This tray hangs a quadcopter's battery under its hub. Datum: middle of the floor's top face, nose at +y.

- Pack: 144 x 44 x 28 mm, 390 g, on 2 mm hook-and-loop pads. Other makes are up to 2 mm wider and 5 mm longer. It is changed by hand to the left, with the tray in place.
- Two 10 mm carbon rails along y, at x ±30, z 80, slide in from the tail.
- The rails run in rubber grommets fixed to the hub. The front pair's faces are at y 78.5 and 89.5. The grommets are 17 mm across, and their hangers reach down to z 69. The tray must locate itself and the rails on these.
- A payload plate, 36 mm wide, has its screw heads at z 46.
- At floor level the legs' inner sides are 67 mm from the centreline, at y 15. The legs lean inward toward the hub: at z 43 it is 53 mm. The ground is at z -72.

A tether catch at 25 g presses the pack down with 96 N. Build 20 a year.

Floor, frames and clips in one piece would need a complicated mould. For 20 a year the tray is printed in PA12 powder.

Two V frames at y ±94 reach up to the rails. The front one has pinch clamps with M3 screws. The rear one has open clips, reamed to 9.85 mm so that they spring onto the 10 mm rails. The front clamps and two fingers take the front grommets between them with 0.5 mm of play at each face, which locates tray and rails.

The floor is 74 x 202 x 2.5 mm, with a rib under each long edge. Tabs 25 mm high stand to the right of the pack, and a wall behind it. The left and front kerbs are only 14 mm high and leave room for the larger packs. To clear the kerb the pack, with its half of the pads, rises about 13 mm, and 16 mm is free above it. A 20 mm hole lets a finger push its tail up. The left leg bars the straight way out, so the tail is swung out to the left by some 15°, and the pack is drawn out behind the leg. Slots take a strap if wanted.

The model, in build123d:

```python
"""Battery tray. Its origin is the middle of the floor's top. The rails slide through its clips from the tail.
RAIL_Z, HANGER_Y, TRAY_Y and TRAY_Z are measured from the ground under the hub's middle.

The front clamps and the two fingers take the front grommets between them, and so locate tray and rails both ways.
The pack is changed with the tray in place: a finger pushes its tail up through the floor, and it is lifted over the left kerb."""

from build123d import *

RAIL_X, RAIL_Z = 30, 152
TUBE_D = 10
M3_CLEAR = 3.4
INSERT_D = 4
INSERT_L = 4
CLIP_BORE = TUBE_D - 0.15  # the tray's rear clips are reamed, and spring onto the rails
TUBE_LEAD = 0.4
CLAMP_PLAY = 0.25
HANGER_Y = 69
HANGER_T = 8
GROMMET_LIP = 1.5
RING_D, RING_BACK, CLIP_MOUTH = 16, 1.2, 8  # clips and clamps on the rails are thickest opposite their mouths
RAIL_SCREW_X, RAIL_EAR, RAIL_EAR_LOW, RAIL_EAR_TOP, RAIL_SLIT = 11, 15, 3.8, 6, 2.4  # pinch clamps on the rails
TRAY_Y, TRAY_Z, TRAY_W, TRAY_L, TRAY_T, TRAY_RIB = -15, 72, 74, 202, 2.5, 4
PYLON_Y, PYLON_T, PYLON_ROOT = 94, 8, 4
STOP_X, STOP_W, STOP_DROP, STOP_T, STOP_RISE, STOP_PLAY = 23.2, 6.4, 18.5, 6, 13, 0.5  # fingers behind the front grommets
PYLON = ((0, 0), (24, 0), (21, 3), (20.5, 9), (28.5, 75), (24, 79), (19, 68), (0, 10))
TAB_T, TAB_H, CORNER_TAB_L, SIDE_TAB_L, SIDE_TAB_Y = 4, 25, 16, 24, 40
KERB_H, KERB_ROOM, FRONT_KERB_L = 14, (2.5, 5), 28  # left of the pack and in front of it, with room for the largest pack
FINGER_HOLE, FINGER_HOLE_Y, STRAP_SLOT, STRAP_SLOT_X = 20, -62, (3, 23), 19  # under the pack
BATTERY = (44, 144, 28)
BATTERY_PLAY = 0.8
ON_FLOOR = (Align.CENTER, Align.CENTER, Align.MIN)
HANGING = (Align.CENTER, Align.CENTER, Align.MAX)
RAIL_SCREWS = (-RAIL_X - RAIL_SCREW_X, RAIL_X + RAIL_SCREW_X)


def clamp_ring():
    """A ring round a rail, with two ears toward +x."""
    with BuildSketch() as sketch:
        with Locations((0, -RAIL_EAR_LOW)):
            Rectangle(RAIL_EAR, RAIL_EAR_LOW + RAIL_EAR_TOP, align=(Align.MIN, Align.MIN))
        fillet(sketch.vertices().group_by(Axis.X)[-1], 0.8)
        with Locations((-RING_BACK, 0)):
            Circle(RING_D / 2)
    return sketch.sketch


def clamp_gap():
    """The bore and slit of that ring."""
    with BuildSketch() as sketch:
        Circle((TUBE_D + CLAMP_PLAY) / 2)
        Rectangle(RAIL_EAR + 1, RAIL_SLIT, align=(Align.MIN, Align.CENTER))
    return sketch.sketch


def lead_ins(bore, width):
    """The chamfers at both ends of a rail's bore, about the y axis."""
    with BuildPart() as cones:
        with Locations(Plane.XZ.offset(width / 2), Plane.ZX.offset(width / 2)):
            Cone(bore / 2 - TUBE_LEAD, bore / 2 + TUBE_LEAD, 2 * TUBE_LEAD, align=HANGING)
    return cones.part


def clamp_holes():
    """The screw comes from below, into an insert in the upper ear."""
    with BuildPart() as holes:
        Cylinder(M3_CLEAR / 2, 2 * RAIL_EAR_TOP)
        with Locations((0, 0, RAIL_EAR_TOP)):
            Cylinder(INSERT_D / 2, 2 * INSERT_L)
    return holes.part


def upright(width, height, root):
    """The section of a wall that stands on the floor, with a fillet on each side."""
    with BuildSketch() as sketch:
        Rectangle(width, height, align=(Align.CENTER, Align.MIN))
        Rectangle(width + 2 * root, root, align=(Align.CENTER, Align.MIN))
        with Locations((width / 2 + root, root), (-width / 2 - root, root)):
            Circle(root, mode=Mode.SUBTRACT)
    return sketch.sketch


def tray_frame(clamped):
    """One of the tray's two V frames, with its root fillets: pinch clamps at the nose, open clips at the tail."""
    rise = RAIL_Z - TRAY_Z
    with BuildPart() as frame:
        with BuildSketch(Plane.XZ):
            Polygon(*PYLON, align=None)
            with Locations((RAIL_X, rise)):
                if clamped:
                    add(clamp_ring())
                    add(clamp_gap(), mode=Mode.SUBTRACT)
                else:
                    with Locations((-RING_BACK, 0)):
                        Circle(RING_D / 2)
                    Circle(CLIP_BORE / 2, mode=Mode.SUBTRACT)
                    Rectangle(RING_D, CLIP_MOUTH, align=(Align.MIN, Align.CENTER), mode=Mode.SUBTRACT)
            mirror(about=Plane.YZ)
        extrude(amount=PYLON_T / 2 + PYLON_ROOT, both=True)
        with BuildSketch(Plane.YZ):
            add(upright(PYLON_T, RAIL_Z, PYLON_ROOT))
        extrude(amount=TRAY_W, both=True, mode=Mode.INTERSECT)
        with Locations((RAIL_X, 0, rise), (-RAIL_X, 0, rise)):
            add(lead_ins(TUBE_D + CLAMP_PLAY if clamped else CLIP_BORE, PYLON_T), mode=Mode.SUBTRACT)
        if clamped:
            with Locations(*[(x, 0, rise) for x in RAIL_SCREWS]):
                add(clamp_holes(), mode=Mode.SUBTRACT)
    return frame.part


grip, end = BATTERY[0] / 2 + BATTERY_PLAY, BATTERY[1] / 2 + BATTERY_PLAY
left, front = -grip - KERB_ROOM[0], end + KERB_ROOM[1]
stop, low = HANGER_Y - HANGER_T / 2 - GROMMET_LIP - STOP_PLAY - TRAY_Y, RAIL_Z - TRAY_Z - STOP_DROP
with BuildPart() as tray:
    for y, clamped in ((PYLON_Y, True), (-PYLON_Y, False)):
        with Locations((0, y)):
            add(tray_frame(clamped))
    with BuildSketch(Plane.YZ.offset(STOP_X), Plane.YZ.offset(-STOP_X)):
        Polygon((stop - STOP_T, low), (PYLON_Y, low), (PYLON_Y, low + STOP_T), (stop, low + STOP_T), (stop, low + STOP_RISE - 1),
                (stop - 1, low + STOP_RISE), (stop - STOP_T, low + STOP_RISE), align=None)
    extrude(amount=STOP_W / 2, both=True)
    # Floor, with a rib under each long edge
    Box(TRAY_W, TRAY_L, TRAY_RIB, align=HANGING)
    with Locations((0, 0, -TRAY_T)):
        Box(TRAY_W - 2 * TRAY_RIB, TRAY_L, TRAY_RIB, align=HANGING, mode=Mode.SUBTRACT)
    with BuildSketch():
        with Locations((0, FINGER_HOLE_Y)):
            Circle(FINGER_HOLE / 2)
        with Locations((STRAP_SLOT_X, 0), (-STRAP_SLOT_X, 0)):
            SlotOverall(STRAP_SLOT[1], STRAP_SLOT[0], rotation=90)
    extrude(amount=-TRAY_T, mode=Mode.SUBTRACT)
    # Tabs to the right of the pack, a wall behind it, and two kerbs
    with BuildSketch(Plane.YZ.offset(grip + TAB_T / 2)):
        with Locations((SIDE_TAB_Y, 0)):
            add(upright(SIDE_TAB_L, TAB_H, PYLON_ROOT))
        with Locations((CORNER_TAB_L / 2 - end - TAB_T, 0)):
            add(upright(CORNER_TAB_L, TAB_H, PYLON_ROOT))
    extrude(amount=TAB_T / 2, both=True)
    with Locations((0, -end - TAB_T / 2, 0)):
        Box(2 * grip + TAB_T, TAB_T, TAB_H, align=ON_FLOOR)
    with BuildSketch():
        Polygon((left - TAB_T, -end - TAB_T), (0, -end - TAB_T), (0, -end), (left, -end), (left, front), (left + FRONT_KERB_L, front),
                (left + FRONT_KERB_L, front + TAB_T), (left - TAB_T, front + TAB_T), align=None)
    extrude(amount=KERB_H)

result = tray.part
```
